Charging current enters a vehicle through two brass sleeves that pass a steel plate. Each needs an insulator in its hole.

Datum: the plate's outer face, on the hole's axis.

- The plate is 4.76 mm thick, the hole 22 mm, painted inside.
- The sleeve is 10 mm outside. Behind the plate it ends in a flange, 15 mm across and 3.5 mm thick, which rests on the insulator. The sleeve is cut to suit the insulator's length.
- A bare cable lug lies on the flange's far side and must stay 7 mm or more from the steel.
- A plastic contact block covers the hole at the datum.
- Up to 58 V and 40 A. The clamping force runs through the brass, not through this part.
- Fitted from behind, in dry surroundings.
- 240 a year.

Acetal insulates, turns cleanly and takes up little moisture. As the brass bears the clamping force, the plastic cannot creep and loosen the joint. At 240 a year the collar is turned and drilled from rod.

It is a plain ring, 10 mm long. It fills the plate's 4.76 mm and stands 5.2 mm out behind. With the flange's 3.5 mm, the cable lug then lies 8.7 mm from the steel. The 21.6 mm outside is wider than the 15 mm flange, so a leak path from flange to plate must cross 3.3 mm of end face and then 5.2 mm of side.

The outside leaves 0.2 mm all round for the hole's paint and some play, and the 10.2 mm bore slides over the sleeve. A 0.8 mm chamfer on the leading end helps it into the hole from behind.

The model, in build123d:

```python
"""Terminal collar."""

from functools import cache
from build123d import *

SLEEVE_D = 10
TERMINAL_HOLE = 22
INSULATOR_L = 10
LEAD_IN = 0.8
LOW = (Align.CENTER, Align.CENTER, Align.MAX)
INSULATOR_D = TERMINAL_HOLE - 0.4


@cache
def make_terminal_collar():
    """Lines the plate's hole, and stands the far side of the sleeve's flange and the cable lug on it 8.7 clear of the steel."""
    with BuildPart() as collar:
        Cylinder(INSULATOR_D / 2, INSULATOR_L, align=LOW)
        chamfer(collar.edges().sort_by(Axis.Z)[-1], LEAD_IN)
        Hole(SLEEVE_D / 2 + 0.1)
    return collar.part


result = make_terminal_collar()
```
